Holds the fixed side of a camera's roll motor under a damped plate. Datum: where the camera's roll and tilt axes cross; y aft along the roll axis, z up; mm.
- Plate: underside at z 21.2, 1.2 thick, with two 2.2 x 6.5 tapping screws from above at x ±4.7, y 20.4.
- Motor: 14.5 across, y 13.4 to 21.4. Its fixed face is the rear one, with two M1.6 threads 2.2 deep, 9 apart on a level line. The screws are 3 long with heads 1.3 high.
- A drum 20 across turns in front, up to y 16.2.
- Ten fine leads leave the motor, most through its 2.6 hollow shaft, and rise to a grommet in the plate at x 0, y 13. They must not chafe.
- The aircraft's body begins at y 29, and the assembly sways by a few millimetres.
- Carries 24 g and 0.005 N m.
- 2,000 a year; outdoors.

Lead channels, a motor room and a mounting neck in so small a piece are best moulded, and PC-ABS is ample for 24 g. The mould opens along the roll axis, and one slide forms the screw holes in the neck.

The drum is 20 mm across like the turning one in front, and starts at y 16.6, which leaves a 0.4 mm running gap. Its skirt is 1.2 mm thick. The wall behind the motor is 1.4 mm, so the 3 mm screws get 1.6 mm of thread without bottoming. A recess behind it hides their heads, and the part ends at y 24.5, well clear of the body.

The neck is 14.4 mm wide, with holes 10 mm deep for the tapping screws. Between them a groove 4.6 mm wide takes the leads up the back. A window at z 13.5 to 18.5 then brings them forward to the grommet. Sharp edges would chafe the leads where they bend, so the rear rim of the 4 mm hole behind the motor and the edges that the leads cross in groove and window are rounded to 0.5 mm. The mould's halves meet inside the window, 0.5 mm behind its front face, and any flash there is trimmed off.

The part in build123d (millimetres):

```python
"""Roll housing."""

import math
from build123d import *

DRAFT = 0.6
PILOT = 1.75
FINE_CLEAR = 1.9
GIMBAL = (0, -72.6, 38)
SEAM_GAP = 0.4
THIN = 1.2
GM_L = 8
GM_PCD = 9
GM_BORE = 2.6
GM_WALL = 1.4
YOKE_Y = 12
YOKE_T = 1.4
ROLL_MOTOR_Y = YOKE_Y + YOKE_T
DRUM_R, DRUM_SEAM, DRUM_END = 10, 16.2, 24.5
NECK_HALF, NECK_SCREW, NECK_HOLE_L = 7.2, (4.7, 20.4), 10
LEAD_WAY, NECK_WINDOW = 4, (13.5, 18.5)  # the leads' groove is 0.6 wider than LEAD_WAY; NECK_WINDOW is their way through the neck, from and to in z
GIMBAL_PLATE_Z = 59.2
LEAD_ROUND = 0.5  # on the edges that the leads bend over


def slope(angle):
    return math.tan(math.radians(angle))


def drafted(sketch, start, end, angle=DRAFT, plane=Plane.XY):
    """The sketch, laid at one level and drawn to another, narrowing by the draft."""
    way = plane.z_dir * math.copysign(1, end - start)
    with BuildPart() as prism:
        extrude(plane.offset(start) * sketch, amount=abs(end - start), dir=way)
        if angle:
            flanks = [f for f in prism.faces() if abs(f.normal_at().dot(way)) < 0.5]
            draft(flanks, Plane(plane.offset(start).origin, z_dir=way), angle)
    return prism.part


def pins(points, d, start, end, angle=DRAFT, plane=Plane.XY):
    """Round bosses or core pins, d across at their start."""
    tip = d / 2 - abs(end - start) * slope(angle)
    with BuildPart() as row:
        with Locations(*[plane.location * Pos(*p[:2]) for p in points]):
            add(lathe([(0, start), (d / 2, start), (tip, end), (0, end)]))
    return row.part


def polygon(points, radius=0):
    with BuildSketch() as figure:
        with BuildLine():
            Polyline(*points, close=True)
        make_face()
        if radius:
            fillet(figure.vertices(), radius)
    return figure.sketch


def oblong(width, height, radius=0, at=(0, 0)):
    with BuildSketch() as figure:
        with Locations(at):
            RectangleRounded(width, height, radius) if radius else Rectangle(width, height)
    return figure.sketch


def lathe(points):
    """A profile of (radius, z), revolved about z."""
    with BuildPart() as solid:
        revolve(Plane.XZ * polygon(points), Axis.Z)
    return solid.part


ALONG_Y = Plane(origin=(0, 0, 0), x_dir=(1, 0, 0), z_dir=(0, -1, 0))  # sketches in (x, z); levels are -y
DRUM_WALL_Y = ROLL_MOTOR_Y + GM_L
GM_HOLES = [(side * GM_PCD / 2, 0) for side in (1, -1)]


def about_y(points):
    """A profile of (radius, y), revolved about the roll axis."""
    with BuildPart() as solid:
        revolve(polygon(points), Axis.Y)
    return solid.part


NECK_TOP = GIMBAL_PLATE_Z - GIMBAL[2]
NECK_SCREWS = [(side * NECK_SCREW[0], NECK_SCREW[1]) for side in (1, -1)]

front = DRUM_SEAM + SEAM_GAP
with BuildPart() as housing:
    add(about_y([(0, front), (DRUM_R, front), (DRUM_R - 0.15, DRUM_END), (0, DRUM_END)]))
    add(drafted(oblong(2 * NECK_HALF, NECK_TOP - 5, at=(0, (NECK_TOP + 5) / 2)), -front, -DRUM_END, DRAFT, ALONG_Y))
    # Motor room, recess for the screw heads, and the leads' way up the back and through the neck
    add(about_y([(0, front), (DRUM_R - THIN, front), (DRUM_R - THIN - 0.1, DRUM_WALL_Y), (0, DRUM_WALL_Y)]), mode=Mode.SUBTRACT)
    add(about_y([(0, DRUM_WALL_Y + GM_WALL), (DRUM_R - THIN - 0.3, DRUM_WALL_Y + GM_WALL), (DRUM_R - THIN - 0.2, DRUM_END), (0, DRUM_END)]), mode=Mode.SUBTRACT)
    low, high = NECK_WINDOW
    for start, depth in ((DRUM_R - 3, DRUM_WALL_Y + GM_WALL), (DRUM_R + 0.3, front + THIN), (low, front - 1)):
        add(drafted(oblong(LEAD_WAY + 0.6, high - start, at=(0, (start + high) / 2)), -DRUM_END, -depth, 1, ALONG_Y), mode=Mode.SUBTRACT)
    add(pins(GM_HOLES, FINE_CLEAR, -DRUM_WALL_Y, -DRUM_END, 0, ALONG_Y), mode=Mode.SUBTRACT)
    add(pins([(0, 0)], GM_BORE + 1.4, -DRUM_WALL_Y, -DRUM_END, 0, ALONG_Y), mode=Mode.SUBTRACT)
    add(pins(NECK_SCREWS, PILOT + 0.05, NECK_TOP, NECK_TOP - NECK_HOLE_L), mode=Mode.SUBTRACT)
    # Round the hole's rear rim, the groove's step, and the window's lower rear edge and front rim; each is found by its y and a span of z
    back = DRUM_WALL_Y + GM_WALL
    for y, bottom, top in ((back, -3, 3), (back, DRUM_R, DRUM_R + 1), (front + THIN, low - 0.5, low + 0.5), (front, low - 0.5, high + 0.5)):
        crossed = lambda p: abs(p.Y - y) < 0.01 and bottom < p.Z < top and abs(p.X) < 3
        fillet(housing.edges().filter_by(lambda e: crossed(e @ 0.5)), LEAD_ROUND)

result = housing.part
```
